This is the output of a radio-control servo: it takes drive from the last pinion and turns the horn. Heights are in mm above the deck.

- Pinion: 11 teeth, module 0.4, shift +0.5, axis 8.8 away, face 1.8 to 6.6; ratio 3. Above it, on the same axis, a wheel 12.6 across, 6.6 to 8.7.
- Bearings: two 4 x 9 x 2.5, 0.45 to 5.45, on a fixed post inside this part; one 6 x 10 x 2.5, 9.5 to 12, round it.
- Horn: 25-tooth 5.9 spline, 12.4 to 17.1, M3 screw.
- Sensor: split tab 2 x 1.24 on the axis, up to 6.9, to turn without play.
- Stops: flat housing faces 1.5 off the axis, radius 5.1 to 5.87, 6.6 to 9.4 high, met 95 deg each way. Beyond the flat, a corner of radius 1 runs into a wall at radius 6.7.
- Housing wall at radius 6.95.
- 2.06 N m at stall; 103 N on the horn.
- 1,500 a year.

Spline, stop lug and sensor slot would each need their own cutting step. I mould the blank in stainless 420 with all three, then tap it, turn a groove in each bearing seat, hob the 33 teeth, harden it and grind the seats.

The lower bearings sit inside the gear, level with its teeth, in an 8.99 mm press seat. The journal above is 5.99 mm, so the upper ring slides off by hand. In a seat that runs square into its shoulder, the grinding wheel leaves a corner that can hold a ring, with its chamfer of only 0.1 mm, off the shoulder. So each seat has a groove at its shoulder, 0.5 mm wide and 0.1 mm deep, turned before hardening. It leaves the journal 5.79 mm, still thicker than the neck.

The neighbouring wheel sets the neck: 4.7 mm leaves it 0.15 mm. Shear there is 16 x 2,060 / (π x 4.7³) = 101 MPa at stall, and some 5% more where the slot enters. Fillets of 0.25 mm ease both ends of the neck.

The lug is 3 mm wide, so its flat flanks lie 1.5 mm off the axis and meet the stop faces squarely. It reaches 5.85 mm out, on the side away from the pinion. The slot is 1.2 mm wide, so the 1.24 mm split tab is squeezed and has no play.

The model, in FreeCAD:

```python
"""Output gear."""

import math

import FreeCAD as App
import Part
from FreeCAD import Vector

lead_in = 0.3
shift, pressure_angle, backlash, motor_backlash, first_backlash = 0.5, 20, 0.02, 0.008, 0.05


class Gear:
    def __init__(self, module, teeth, shift, tip_d, backlash=backlash):
        self.module, self.teeth, self.shift, self.tip_d, self.backlash = module, teeth, shift, tip_d, backlash


motor_gear = Gear(0.3, 9, shift, 3.5, motor_backlash)
first_gear = Gear(0.3, 42, -shift, 12.9, first_backlash)
fine_wheel = Gear(0.3, 41, -shift, 12.6)
last_pinion = Gear(0.4, 11, shift, 5.5)
output_gear = Gear(0.4, 33, -shift, 13.6)


def centre_distance(a, b):
    return a.module * (a.teeth + b.teeth) / 2


motor_x = -8.5
middle_x = motor_x + centre_distance(motor_gear, first_gear)
output_x = middle_x + centre_distance(last_pinion, output_gear)
output_wheel_z = (1.8, 6.3)
gear_gap, end_float = 0.15, 0.1
lug_w, lug_r, lug_top = 3, 5.85, 9.2


class Bearing:
    def __init__(self, bore, d, w, inner_d, outer_d):
        self.bore, self.d, self.w, self.inner_d, self.outer_d = bore, d, w, inner_d, outer_d


upper_bearing, lower_bearing = Bearing(6, 10, 2.5, 7, 8.8), Bearing(4, 9, 2.5, 5.2, 7.5)
upper_bearing_z, lower_bearing_z, lower_seat_h = 9.5, 0.45, 2 * lower_bearing.w
ring_relief, ring_chamfer, ring_press, ring_play = 0.15, 0.1, 0.01, 0.01
# A groove at each seat's shoulder clears the grinding wheel and the ring's corner
groove_w, groove_depth = 0.5, 0.1
lower_seat_d = lower_bearing.d - ring_press
journal_d = upper_bearing.bore - ring_play
spline_d, spline_root_d, spline_teeth, spline_angle, spline_chamfer = 5.9, 5.1, 25, 60, 0.4
spline_top, spline_end, journal_top = 17.1, 12.4, 12
horn_screw_d = 3
horn_thread_l = 5
horn_tap_d = 2.5
horn_drill_l = 6.5
shoulder_d, shoulder_z, skirt_d = 6.7, (9, upper_bearing_z - end_float), 10.8
neck_d, neck_fillet = 2 * (output_x - middle_x - gear_gap) - fine_wheel.tip_d, 0.25
sensor_slot_l, sensor_slot_w, sensor_slot_h = 2.8, 1.2, 1.5


def polar(r, angle):
    return Vector(r * math.cos(angle), r * math.sin(angle), 0)


def flank(gear, tip_d):
    """Radius and half the tooth's angle at five points of the involute, from the base circle out."""
    alpha, pitch_r = math.radians(pressure_angle), gear.module * gear.teeth / 2
    base_r = pitch_r * math.cos(alpha)
    thickness = gear.module * (math.pi / 2 + 2 * gear.shift * math.tan(alpha)) - gear.backlash
    at_base = thickness / (2 * pitch_r) + math.tan(alpha) - alpha
    rolls = [math.sqrt(((tip_d / 2 / base_r) ** 2 - 1) * k / 4) for k in range(5)]
    return [(base_r * math.hypot(1, t), at_base - t + math.atan(t)) for t in rolls]


def root_d(gear):
    return gear.module * (gear.teeth - 2.5 + 2 * gear.shift)


def spline(points):
    curve = Part.BSplineCurve()
    curve.interpolate(points)
    return curve.toShape()


def gear_outline(gear, tip_d=None):
    """Involute teeth with round roots; the first tooth points along +x."""
    tip_d, pitch = tip_d or gear.tip_d, 2 * math.pi / gear.teeth
    side = flank(gear, tip_d)
    rising, falling = [polar(r, -half) for r, half in side], [polar(r, half) for r, half in reversed(side)]
    tooth = [
        spline(rising),
        Part.Arc(rising[-1], Vector(tip_d / 2, 0, 0), falling[0]).toShape(),
        spline(falling),
        Part.Arc(falling[-1], polar(root_d(gear) / 2, pitch / 2), polar(side[0][0], pitch - side[0][1])).toShape(),
    ]
    edges = [edge.rotated(Vector(0, 0, 0), Vector(0, 0, 1), 360 * k / gear.teeth) for k in range(gear.teeth) for edge in tooth]
    return Part.Face(Part.Wire(edges))


def drilled(d, depth):
    """A blind hole with its drill's point, along +z from the origin."""
    point = Part.makeCone(d / 2, 0, d / 2 / math.tan(math.radians(70)), Vector(0, 0, depth))
    return Part.makeCylinder(d / 2, depth).fuse(point)


def revolved(profile):
    """A solid of revolution about Z from a closed profile of radii and heights."""
    points = [Vector(r, 0, z) for r, z in profile]
    return Part.Face(Part.makePolygon(points + points[:1])).revolve(Vector(0, 0, 0), Vector(0, 0, 1), 360)


def output_level(z):
    """A level above the deck, measured from the foot of the output gear's skirt."""
    return z - lower_bearing_z


def shaft_profile():
    """Radius and height along the output shaft, from the shoulder's underside up to the spline's end."""
    under, shoulder, journal, top = (output_level(z) for z in (*shoulder_z, journal_top, spline_top))
    groove_r, groove_top = journal_d / 2 - groove_depth, shoulder + groove_w
    return [(shoulder_d / 2, under), (shoulder_d / 2, shoulder), (groove_r, shoulder), (groove_r, groove_top), (journal_d / 2, groove_top), (journal_d / 2, journal),
            (spline_d / 2, journal + lead_in), (spline_d / 2, top - spline_chamfer), (spline_d / 2 - spline_chamfer, top)]


teeth, tap_hole = gear_outline(output_gear), drilled(horn_tap_d, horn_drill_l)
underside, face, under, top = (output_level(z) for z in (*output_wheel_z, shoulder_z[0], spline_top))
flare = math.tan(math.radians(spline_angle / 2))
vee_z = output_level(spline_end)
vee = Part.Face(Part.makePolygon([
    Vector(spline_root_d / 2, 0, vee_z),
    Vector(spline_root_d / 2 + 1, -flare, vee_z),
    Vector(spline_root_d / 2 + 1, flare, vee_z),
    Vector(spline_root_d / 2, 0, vee_z),
])).extrude(Vector(0, 0, spline_top - spline_end))

shaft = revolved([(0, 0), (skirt_d / 2, 0), (skirt_d / 2, face), (neck_d / 2, face), (neck_d / 2, under), *shaft_profile(), (0, top)])
neck_edges = [e for e in shaft.Edges if isinstance(e.Curve, Part.Circle) and abs(e.Curve.Radius - neck_d / 2) < 1e-6]
shaft = shaft.makeFillet(neck_fillet, neck_edges)
wheel = teeth.translated(Vector(0, 0, underside)).extrude(Vector(0, 0, face - underside))

# Stop lug, on the side away from the gears
lug_h = output_level(lug_top) - face
lug = Part.makeCylinder(lug_r, lug_h, Vector(0, 0, face)).common(
    Part.makeBox(2 * lug_r, lug_w, lug_h, Vector(0, -lug_w / 2, face)))

gear = shaft.fuse(wheel).fuse(lug).removeSplitter()
gear = gear.cut([vee.rotated(Vector(0, 0, 0), Vector(0, 0, 1), 360 * k / spline_teeth) for k in range(spline_teeth)])

# Thread for the horn screw
tap_hole.Placement = App.Placement(Vector(0, 0, top), App.Rotation(Vector(1, 0, 0), 180))
gear = gear.cut(tap_hole)
gear = gear.cut(Part.makeCylinder(horn_screw_d / 2, horn_thread_l, Vector(0, 0, top - horn_thread_l)))
gear = gear.cut(Part.makeCone(horn_screw_d / 2, horn_screw_d / 2 + ring_chamfer, ring_chamfer, Vector(0, 0, top - ring_chamfer)))

# Seat of the lower bearings, and the slot that turns the potentiometer
seat_r, seat_top = lower_seat_d / 2, lower_seat_h + ring_relief
gear = gear.cut(revolved([
    (0, 0), (seat_r + lead_in, 0), (seat_r, lead_in),
    (seat_r, lower_seat_h - groove_w), (seat_r + groove_depth, lower_seat_h - groove_w), (seat_r + groove_depth, lower_seat_h),
    (lower_bearing.outer_d / 2, lower_seat_h), (lower_bearing.outer_d / 2, seat_top), (0, seat_top),
]))
slot_x, slot_r = (sensor_slot_l - sensor_slot_w) / 2, sensor_slot_w / 2
a, b = Vector(-slot_x, -slot_r, seat_top), Vector(slot_x, -slot_r, seat_top)
c, d = Vector(slot_x, slot_r, seat_top), Vector(-slot_x, slot_r, seat_top)
slot = Part.Wire([
    Part.LineSegment(a, b).toShape(),
    Part.Arc(b, Vector(sensor_slot_l / 2, 0, seat_top), c).toShape(),
    Part.LineSegment(c, d).toShape(),
    Part.Arc(d, Vector(-sensor_slot_l / 2, 0, seat_top), a).toShape(),
])
gear = gear.cut(Part.Face(slot).extrude(Vector(0, 0, sensor_slot_h)))

result = gear
Part.show(result)
```
